Please design the frame that stiffens the open top of our robot's welded steel hull and carries its deck. 150 a year.

From the robot's middle, x aft and y sideways: the hull's inner faces are at y ±187 and x −467, and the stern wall's edge at x 492.5. Cross ribs 5 thick stand below at x −120 and 50.

Battery, electronics and deck fittings need clear openings at x −444 to −133 and x 66 to 450, both to y ±154.

Threaded bosses are welded in:
- 12 mm necks for the deck at x −247, −66, 115, 296 and 477, y ±171; and at x −456, y ±171 and ±57
- 12 mm necks for the water monitor at x −96 and 26, y ±94
- 20 mm necks for lifting at x −390, y ±171, and x 476, y ±130

The monitor's recoil is 1.6 kN, acting 193 above the frame, at least 30 degrees downward. The monitor turns 55 degrees to either side.

One flat plate can be flange, gasket seat and monitor base at once, so I cut it by laser from 5 mm S235, which welds to the hull and is coated with it. It measures 959.5 × 374 and fills the hull from wall to wall.

Two openings, 315 and 395 long and 312 wide with 5 mm corners, clear the contents by 1 mm or more along every side. Only at the forward corners does the space asked for touch the rounding, and nothing stands there. They leave side strips 31 wide. A 20.3 hole for a lifting boss then has 4.8 of metal toward the opening, as little as anywhere on the plate.

Between the openings stays a land 195 long. Both ribs stand under it, with 7.5 and 12.5 beyond their faces for welding. At 30 degrees of tilt the recoil's level part gives 1,386 N × 0.193 m = 267 N m. Over screws 122 apart lengthwise and 188 across that is 1.1 kN each with the jet straight ahead, and at most 1.3 kN on one of them with the jet 33 degrees aside, close beside a rib.

The boss holes have 0.3 play, so every boss drops in before welding.

The part in CadQuery (millimetres):

```python
"""Hull rim."""

import cadquery as cq

SIDES = (-1, 1)
BOW = -470
HULL_HALF = 190
WALL = 3
INNER_HALF = HULL_HALF - WALL
RIM_T, RIM_END, HATCH_HALF = 5, 492.5, 156
HATCHES = [(-445, -130), (65, 460)]  # over the battery and over the electronics
RIM_BOSS = {6: (12, 16, 12, 9), 10: (20, 24, 16, 16)}  # by thread: neck, collar, depth of thread, height of collar
DECK_SCREW_Y, DECK_SCREW_X, DECK_SCREW_PITCH, BOW_SCREW_X = 171, -247, 181, -456
DECK_SCREWS = [(DECK_SCREW_X + DECK_SCREW_PITCH * k, s * DECK_SCREW_Y) for s in SIDES for k in range(5)]
DECK_SCREWS += [(BOW_SCREW_X, s * y) for s in SIDES for y in (DECK_SCREW_Y, DECK_SCREW_Y / 3)]
PEDESTAL_X = -35
PEDESTAL_HOLES = [(i * 61, s * 94) for i in SIDES for s in SIDES]
PEDESTAL_SCREWS = [(PEDESTAL_X + x, y) for x, y in PEDESTAL_HOLES]
LIFT_RINGS = [(-390, s * DECK_SCREW_Y) for s in SIDES]
LIFT_EYES = [(476, s * 130) for s in SIDES]
RIM_TAPS = [(6, DECK_SCREWS + PEDESTAL_SCREWS), (10, LIFT_RINGS + LIFT_EYES)]


def rim_plate(play):
    plate = (
        cq.Workplane("XY")
        .center((BOW + WALL + RIM_END) / 2, 0)
        .rect(RIM_END - BOW - WALL, 2 * INNER_HALF)
        .extrude(RIM_T)
    )
    for front, back in HATCHES:
        hatch = (
            cq.Workplane("XY")
            .center((front + back) / 2, 0)
            .rect(back - front, 2 * HATCH_HALF)
            .extrude(RIM_T)
            .edges("|Z")
            .fillet(5)
        )
        plate = plate.cut(hatch)
    for d, places in RIM_TAPS:
        necks = cq.Workplane("XY").pushPoints(places).circle((RIM_BOSS[d][0] + play) / 2).extrude(RIM_T)
        plate = plate.cut(necks)
    return plate


result = rim_plate(0.3)
```
